- Locks a slide-in module in its bay and releases it by thumb, at 20 N or less. 100,000 a year.
- Datum, mm: x back from the panel's front face, y left of centre, z up from the underside.
- Left wall: y = 37 to 38, with countersunk 3.6 holes at x = 60, z = 19.5 and 31.5. Its window spans x = 10–19.5, z = 25.5–27.5.
- The bay's slot edge is at x = 10.8. Engage it 2 to 3 outside the wall; going in, the bay wall must push the lock aside.
- Panel, 1 thick: opening y = 20.5–34, z = 38 up to the cover at 39.4.
- A plastic thumb piece in front of the panel, x = −14 to −2.8, y = 24.6–35.8, z = 31.6–36, is pushed 6 to the right.
- Keep off the mains inlet: y up to 32.5, z up to 25.2, x up to 17.

Spring, catch and thumb lever can be one strip, which saves a pivot and a coil spring. I use 0.6 stainless spring steel 301 from a progressive die, with inner bend radii of 2.4, four thicknesses, so that the hard strip doesn't crack.

The pad is riveted to the wall. The leaf then steps 1.7 inward, which gives the catch's bend room to finish before the catch leaves the wall. The catch has a square front face at x = 11, stands 2.4 proud and slopes away to the rear as a ramp. The leaf's lower front corner is cut away, so that it passes above the inlet when it moves in.

A flange at the top carries a 7.5 wide tongue through the panel and down into the thumb piece, where a 1.5 hole keys the plastic.

Moving the tongue by 6 takes about 6 N plus preload. At the rivet holes, where 12.8 of width is left, that gives 6 × 68 / 0.77 = 530 MPa before preload, and hard 301 has room for that too.

The part in OpenSCAD (millimetres):

```openscad
// Latch. A leaf riveted to the left wall; its free end is flanged inward for the tongue and outward for the catch.

$fn = 96;
eps = 0.01;

width = 76;
sheet = 1;
side = width / 2;
inside = side - sheet;
sunk_hole = 3.6;
rivet_hole = sunk_hole;
leaf = 0.6;
leaf_r = 2.4;
leaf_y = 35;
leaf_z = [15.5, 35.5];
leaf_root = 54;
leaf_end = 67;
leaf_step = 4.5;
leaf_rivets = [for (dz = [-6, 6]) [60, (leaf_z[0] + leaf_z[1]) / 2 + dz]];
catch_x = [11, 19];
catch_z = 26.5;
catch_proud = 2.4;
catch_land = 1.5;
catch_root = 30;
arm_x = [catch_x[0], 33];
tongue_y = [26.5, 34];
tongue_z = 38.8;
tongue_x = -4.2;
tongue_foot = 32.6;
key_hole = 1.5;

pad_y = inside - leaf / 2;
face = catch_x[0];
heel = catch_x[1];
crest = side + catch_proud;
ramp_foot = side - 0.2;
neck = leaf_y - leaf_r - leaf;
waist = arm_x[0] - 6;

function unit(v) = v / norm(v);
function xy(c) = [c[0], c[1]];

// The arc of radius r that rounds corner p between its neighbours a and b.
function fillet(a, p, b, r) =
    let (
        u = unit(a - p),
        v = unit(b - p),
        half = acos(u * v) / 2,
        centre = p + unit(u + v) * r / sin(half),
        start = p + u * r / tan(half) - centre,
        from = atan2(start[1], start[0]),
        sweep = sign(cross(v, u)) * (180 - 2 * half),
        steps = ceil($fn * abs(sweep) / 360)
    )
    [for (i = [0 : steps])
        let (w = from + sweep * i / steps)
        centre + r * [cos(w), sin(w)]];

// A polygon; a corner given as [u, v, r] is rounded.
module outline(corners) {
    n = len(corners);
    polygon([for (i = [0 : n - 1])
        let (c = corners[i])
        each len(c) == 3
            ? fillet(xy(corners[(i + n - 1) % n]), xy(c), xy(corners[(i + 1) % n]), c[2])
            : [c]]);
}

// One side of bent sheet: s = 1 is right of the path, s = -1 left.
function skin(path, t, r, s) =
    let (n = len(path) - 1)
    [for (i = [0 : n])
        let (
            a = unit(path[max(i, 1)] - path[max(i, 1) - 1]),
            b = unit(path[min(i + 1, n)] - path[min(i, n - 1)]),
            p = path[i] + s * [a[1] + b[1], -a[0] - b[0]] * (t / 2 / (1 + a * b))
        )
        a == b ? p : [p[0], p[1], cross(a, b) * s > 0 ? r + t : r]];

// The section of bent sheet, from its middle line.
module section(path, t, r) {
    right = skin(path, t, r, 1);
    left = skin(path, t, r, -1);
    outline(concat(right, [for (i = [len(left) - 1 : -1 : 0]) left[i]]));
}

module leaf_plate() {
    difference() {
        translate([0, 0, leaf_z[0]])
            linear_extrude(leaf_z[1] - leaf_z[0])
                section([[leaf_end, pad_y], [leaf_root, pad_y], [leaf_root - leaf_step, leaf_y], [face, leaf_y]], leaf, leaf_r);
        translate([0, leaf_y + leaf, 0])
            rotate([90, 0, 0])
                linear_extrude(2 * leaf)
                    outline([
                        [face - eps, leaf_z[0] - eps],
                        [face - eps, catch_root],
                        [heel + 2, catch_root, 1],
                        [arm_x[1] + 3, leaf_z[0]],
                        [arm_x[1] + 3, leaf_z[0] - eps]
                    ]);
    }
}

// Catch, above the inlet: a square face toward the front, a ramp toward the rear
module catch() {
    translate([face, 0, 0])
        rotate([90, 0, 90])
            linear_extrude(heel - face)
                section([[leaf_y, catch_root + eps], [leaf_y, catch_z], [ramp_foot, catch_z]], leaf, leaf_r);
    translate([0, 0, catch_z - leaf / 2])
        linear_extrude(leaf)
            outline([
                [face, ramp_foot - eps],
                [heel, ramp_foot - eps],
                [heel, ramp_foot],
                [face + catch_land, crest, 1],
                [face, crest, leaf / 2]
            ]);
}

module arm() {
    translate([arm_x[0], 0, 0])
        rotate([90, 0, 90])
            linear_extrude(arm_x[1] - arm_x[0])
                section([[leaf_y, leaf_z[1] - eps], [leaf_y, tongue_z], [tongue_y[0], tongue_z]], leaf, leaf_r);
}

// Tongue: out through the panel, and down into the grip
module tongue() {
    translate([0, 0, tongue_z - leaf / 2])
        linear_extrude(leaf)
            outline([
                [arm_x[0] + eps, tongue_y[0]],
                [arm_x[0] + eps, neck],
                [arm_x[0] - 2, neck, 1],
                [waist + 1, tongue_y[1], 1],
                [waist, tongue_y[1]],
                [waist, tongue_y[0]]
            ]);
    translate([0, tongue_y[1], 0])
        rotate([90, 0, 0])
            linear_extrude(tongue_y[1] - tongue_y[0])
                section([[waist + eps, tongue_z], [tongue_x, tongue_z], [tongue_x, tongue_foot]], leaf, leaf_r);
}

difference() {
    union() {
        leaf_plate();
        catch();
        arm();
        tongue();
    }

    // keys the grip
    translate([tongue_x - leaf / 2 - eps, (tongue_y[0] + tongue_y[1]) / 2, tongue_foot + key_hole + 0.1])
        rotate([0, 90, 0])
            cylinder(d = key_hole, h = leaf + 2 * eps);

    for (p = leaf_rivets)
        translate([p[0], inside + eps, p[1]])
            rotate([90, 0, 0])
                cylinder(d = rivet_hole, h = leaf + 2 * eps);
}
```
